This shaft drives the three plungers of a high-pressure water pump at 1,725 rpm. Measured from its middle, three connecting rods sit at 0 and ±34 mm, each 22 mm wide and bored 38 mm. They need a 7.2 mm stroke, 120° apart. Two 6305 ball bearings (25 × 62 × 17) have their inner faces at ±51 mm, and 25 mm shaft seals run at ±72 to ±80 mm. Beyond the covers, which end at ±82 mm, either end must take a hub bored 20 mm, up to 32 mm long, with a 6 × 6 × 25 key to DIN 6885. Each rod pushes with 5.4 kN, at most two at a time, and mean torque is 20 N m. The shaft runs in splashed oil and enters its closed casing sideways through a 62 mm bore. We need 8,000 a year.

Two rods pushing together stress the shaft most at the necks between the journals, so those decide its size. The worst neck, 17 mm from the middle, carries 6,944 N × 42.5 mm − 5,400 N × 17 mm = 203 N m. At 30 mm diameter that is 77 MPa, and R3 fillets ease the corners.

The journals are 37.93 mm, 3.6 mm off centre. Their nearest side is 15.4 mm from the axis, so they stand proud of the 15 mm neck radius all round and a grinding wheel can clear the neck. Their far side swings 22.6 mm, well inside the 62 mm bore.

The shaft is forged from 42CrMo4, with cheeks that slope to the necks, then turned, induction hardened and ground. Collars of 31.5 mm locate the bearings on 25.01 mm seats. Both ends are alike, 20 mm with a keyway 3.5 mm deep. The torque puts 2 kN on 19 × 2.5 mm of key flank, or 42 MPa.

The model, in CadQuery:

```python
"""Crankshaft."""

from math import cos, radians, sin
import cadquery as cq

SPACING = 34
LINES = (-SPACING, 0, SPACING)
THROW, PHASES = 3.6, (180, 60, -60)
JOURNAL_D = 37.93
JOURNAL_W = 30
NECK_D, NECK_W, NECK_R, NECKS = 30, 8, 3, (-SPACING / 2, SPACING / 2)
CHEEK, CHEEK_END, CRANK_STOCK = 11.6, 15, 1.2  # from a journal's middle
SHAFT_D, SHAFT_END, SHAFT_STEP, LAND_D = 20, 127, 91, 24.95
SEAT_D, COLLAR_D, COLLAR_Y = 25.01, 31.5, 46  # k5 seat and abutment of a 6305
KEY_W, KEY_L, KEYWAY_W, KEYWAY_DEPTH, KEY_Y = 6, 25, 5.97, 3.5, 110  # DIN 6885, keyway P9
BEARING_W = 17
BEARING_Y = 51


def ring(bore, outside, width, centre):
    x, y, z = centre
    return (
        cq.Workplane("XZ", origin=(x, y + width / 2, z))
        .circle(outside / 2)
        .circle(bore / 2)
        .extrude(width)
    )


THROWS = [(THROW * cos(radians(a)), y, THROW * sin(radians(a))) for y, a in zip(LINES, PHASES)]
CRANK_SECTIONS = [section for x, y, z in THROWS for section in (
    ((0, y - CHEEK_END, 0), NECK_D), ((x, y - CHEEK, z), JOURNAL_D), ((x, y + CHEEK, z), JOURNAL_D), ((0, y + CHEEK_END, 0), NECK_D))]


def forged_throws():
    """The three throws as forged, with cheeks that slope down to the necks between them."""
    sections = [
        cq.Workplane(cq.Plane(centre, (1, 0, 0), (0, 1, 0))).circle(d / 2 + CRANK_STOCK).val()
        for centre, d in CRANK_SECTIONS
    ]
    return cq.Workplane(obj=cq.Solid.makeLoft(sections, True))


SHAFT_PROFILE = [(COLLAR_D / 2, COLLAR_Y), (COLLAR_D / 2, BEARING_Y), (12.2, BEARING_Y), (12.2, BEARING_Y + 2), (SEAT_D / 2, BEARING_Y + 2),
                 (SEAT_D / 2, BEARING_Y + BEARING_W), (LAND_D / 2, BEARING_Y + BEARING_W), (LAND_D / 2, SHAFT_STEP - 2), (11.6, SHAFT_STEP),
                 (SHAFT_D / 2, SHAFT_STEP), (SHAFT_D / 2, SHAFT_END - 1), (SHAFT_D / 2 - 1, SHAFT_END)]

shaft = (
    cq.Workplane("XY")
    .polyline([(0, COLLAR_Y), *SHAFT_PROFILE, (0, SHAFT_END)])
    .close()
    .revolve(360, (0, 0, 0), (0, 1, 0))
)

crank = (
    forged_throws()
    .intersect(cq.Workplane("XY").box(100, 2 * COLLAR_Y, 100))
    .union(shaft)
    .union(shaft.mirror("XZ"))
)

for centre in THROWS:
    crank = crank.cut(ring(JOURNAL_D, 2 * JOURNAL_D, JOURNAL_W, centre))

for y in NECKS:
    neck = ring(NECK_D, 2 * NECK_D, NECK_W, (0, y, 0))
    crank = crank.cut(neck.edges(cq.selectors.RadiusNthSelector(0)).fillet(NECK_R))

keyways = (
    cq.Workplane("YZ")
    .workplane(offset=SHAFT_D / 2 - KEYWAY_DEPTH)
    .pushPoints([(-KEY_Y, 0), (KEY_Y, 0)])
    .slot2D(KEY_L, KEYWAY_W)
    .extrude(KEY_W)
)

result = crank.cut(keyways)
```
